- Carries a welding robot and its travel drive along a floor track.
- Datum: the robot's upright axis; x across the track, y along it.
- Below: four rail blocks at x −114 and 134, y −380 and 80, each with M8 threads on a 40 mm square.
- Above: the robot's 340 mm square foot, with M16 bolts on a 260 mm square and 10 mm dowels at (−100, −155) and (100, 155). It covers the two blocks at y 80. A grease plug sits at its centre.
- Reducer at (−24, −490) on four M8 screws at ±45, ±72; its pinion and a 116 mm ring of screw heads hang below. Its motor, 80 mm square, hangs down at (−6, −351) and moves 2 mm for adjustment.
- Also a cable bracket, an oiler with a felt pinion below, a switch flag, a guard that hangs round the reducer's pinion on three M4 screws, and a strip on two M8 screws, from which the reducer is jacked into mesh.
- Loads: 500 N m sideways; 14 kN end-on from buffers.
- Buffer faces are 2,280 mm apart; 1,500 mm of movement is needed.
- 200 a year.

The plate must be flat, because four rail blocks and a robot foot share it. I start from ground S235 plate, 20 mm thick, laser-cut to 316 by 750 mm. That leaves 1,530 mm between the buffers. Milling the openings from solid would only add time.

Twenty millimetres gives the M16 bolts a full diameter of thread, so no nuts are needed underneath, where nobody can reach. It also sinks the M8 block screws 8.5 mm deep. Their 8 mm heads must lie below the surface, as the robot's foot stands on half of them.

A 122 mm round opening passes the pinion and the reducer's screw heads. A 90 mm square one leaves 5 mm round the motor, enough for its adjustment. A 24 mm hole clears the grease plug. The tapped and reamed holes are drilled in a jig, and the outline has a 0.4 mm chamfer for the hands that lift it.

CAD program (FreeCAD, mm):

```python
"""Carriage plate."""

import math
import FreeCAD as App
import Part
from FreeCAD import Vector

EDGE_BREAK = 0.4  # on cut edges that a hand meets
TRACK_MOTOR_FRAME = 80
BASE_BOLTS = 260
BASE_PINS = [(-100, -155), (100, 155)]
TRACK_X = 10
TRACK_Y = -205
RAIL_X = 124
BLOCK_YS = (-380, 80)
RAIL_FLOAT = 0.25
RAIL_XS = (-RAIL_X, RAIL_X + RAIL_FLOAT)
CARRIAGE = (316, 750, 20)
MODULE = 2
PINION_TEETH = 32
FELT_TEETH = 18
FELT_AHEAD = 40
OILER_X = 90
DRIVE_X, DRIVE_Y, TRACK_BELT = -24, -490, 140  # the reducer from the robot's upright axis, and the motor from the reducer
BELT_SWING = 7.5  # degrees between the track and the line from reducer to motor
MOUNT = (124, 170, 12)
PITCH = {3: 0.5, 4: 0.7, 5: 0.8, 6: 1, 8: 1.25, 10: 1.5, 12: 1.75, 14: 2, 16: 2, 24: 3}
CLEARANCE = {3: 3.4, 4: 4.5, 5: 5.5, 6: 6.6, 8: 9, 10: 11, 14: 15.5, 16: 18}
HEAD = {3: 5.5, 4: 7, 5: 8.5, 6: 10, 8: 13, 10: 16, 12: 18, 14: 21, 16: 24}  # ISO 4762


def polar(r, angle, centre=(0, 0)):
    return centre[0] + r * math.cos(math.radians(angle)), centre[1] + r * math.sin(math.radians(angle))


def grid(xs, ys, centre=(0, 0)):
    return [(centre[0] + x, centre[1] + y) for x in xs for y in ys]


def through(points, d):
    """Cutters for plain holes through the plate."""
    return [Part.makeCylinder(d / 2, CARRIAGE[2] + 2, Vector(x, y, -CARRIAGE[2] - 1)) for x, y in points]


def clear(points, m, sunk):
    """Clearance holes, counterbored for a cap screw's head."""
    heads = [Part.makeCylinder((HEAD[m] + 1) / 2, sunk + 3, Vector(x, y, -sunk)) for x, y in points]
    return through(points, CLEARANCE[m]) + heads


def drilled(mouth, into, r, depth):
    """A blind hole with the drill's point at its end."""
    tip = r * math.tan(math.radians(20))
    return [Part.makeCylinder(r, depth, mouth, into), Part.makeCone(r, 0, tip, mouth + into * depth, into)]


def tapped(mouths, into, m, depth):
    tools = []
    for mouth in mouths:
        tools.append(Part.makeCylinder(m / 2, depth, mouth, into))
        # the drill goes on past the tap
        tools += drilled(mouth, into, (m - PITCH[m]) / 2, depth + 2 * PITCH[m])
    return tools


def reamed(mouths, into, d, depth):
    tools = []
    for mouth in mouths:
        tools += drilled(mouth, into, d / 2, depth + 1)  # the drill goes on past the reamer
    return tools


def rounded_block(centre, length, width, radius):
    """A block as thick as the plate, with its upright edges rounded."""
    t = CARRIAGE[2]
    block = Part.makeBox(length, width, t, Vector(centre[0] - length / 2, centre[1] - width / 2, -t))
    upright = [e for e in block.Edges if abs(e.CenterOfMass.z + t / 2) < 0.01 and len(e.Vertexes) == 2
               and abs(e.Vertexes[0].Z - e.Vertexes[1].Z) > t / 2]
    return block.makeFillet(radius, upright)


def break_outline(plate):
    """Chamfers the cut edges of a flat blank."""
    t = CARRIAGE[2]
    edges = [e for e in plate.Edges if abs(e.CenterOfMass.z + t / 2) > t / 2 - 0.01]
    return plate.makeChamfer(EDGE_BREAK, edges)


UP, DOWN = Vector(0, 0, 1), Vector(0, 0, -1)
BASE_BOLT_POINTS = grid(*[(-BASE_BOLTS / 2, BASE_BOLTS / 2)] * 2)
TRACK = (TRACK_X, TRACK_Y)
RACK_STEP, RACK_LINE = math.pi * MODULE, DRIVE_X - TRACK_X - MODULE * PINION_TEETH / 2
DRIVE = (DRIVE_X, DRIVE_Y)
MOUNT_SCREWS, BRACKET_SCREWS = grid((-45, 45), (-72, 72), DRIVE), grid((-130, -92), (-272, -198))
STRIP_AT = (DRIVE_X + MOUNT[0] / 2 + 17, DRIVE_Y)
BLOCKS = grid([TRACK_X + x for x in RAIL_XS], BLOCK_YS)
TRACK_MOTOR_AT = polar(TRACK_BELT, 90 - BELT_SWING, DRIVE)
FELT_AT = (TRACK_X + RACK_LINE + MODULE * FELT_TEETH / 2, DRIVE_Y + FELT_AHEAD * RACK_STEP)
OILER_AT = (OILER_X, FELT_AT[1])
BLOCK_SCREWS = [point for block in BLOCKS for point in grid((-20, 20), (-20, 20), block)]
CARRIAGE_BLOCK_HOLES = clear(BLOCK_SCREWS, 8, 8.5)
CARRIAGE_HOLES = (through(BASE_BOLT_POINTS, 16)
                  + reamed([Vector(x, y, 0) for x, y in BASE_PINS], DOWN, 10, 13)
                  + through(MOUNT_SCREWS, 8)
                  + through(grid([0], (-42, 42), STRIP_AT), 8)
                  + through(BRACKET_SCREWS, 8)
                  + through([FELT_AT, OILER_AT], 10))
GUARD_SCREWS = [polar(67, angle, DRIVE) for angle in (-90, 0, 90)]
CARRIAGE_GUARD_HOLES = tapped([Vector(x, y, -CARRIAGE[2]) for x, y in GUARD_SCREWS], UP, 4, 9)
FLAG_SCREWS = [Vector(TRACK_X + CARRIAGE[0] / 2, TRACK_Y + y, -CARRIAGE[2] / 2) for y in (-70, 70)]
CARRIAGE_FLAG_HOLES = tapped(FLAG_SCREWS, Vector(-1, 0, 0), 6, 12)

plate = rounded_block(TRACK, CARRIAGE[0], CARRIAGE[1], 12)
plate = plate.cut(through([(0, 0)], 24)[0])  # under the robot's grease plug
plate = plate.cut(through([DRIVE], 122)[0])
plate = plate.cut(rounded_block(TRACK_MOTOR_AT, TRACK_MOTOR_FRAME + 10, TRACK_MOTOR_FRAME + 10, 10))
plate = break_outline(plate)
plate = plate.cut(CARRIAGE_BLOCK_HOLES + CARRIAGE_HOLES + CARRIAGE_FLAG_HOLES + CARRIAGE_GUARD_HOLES)

result = plate
Part.show(result)
```
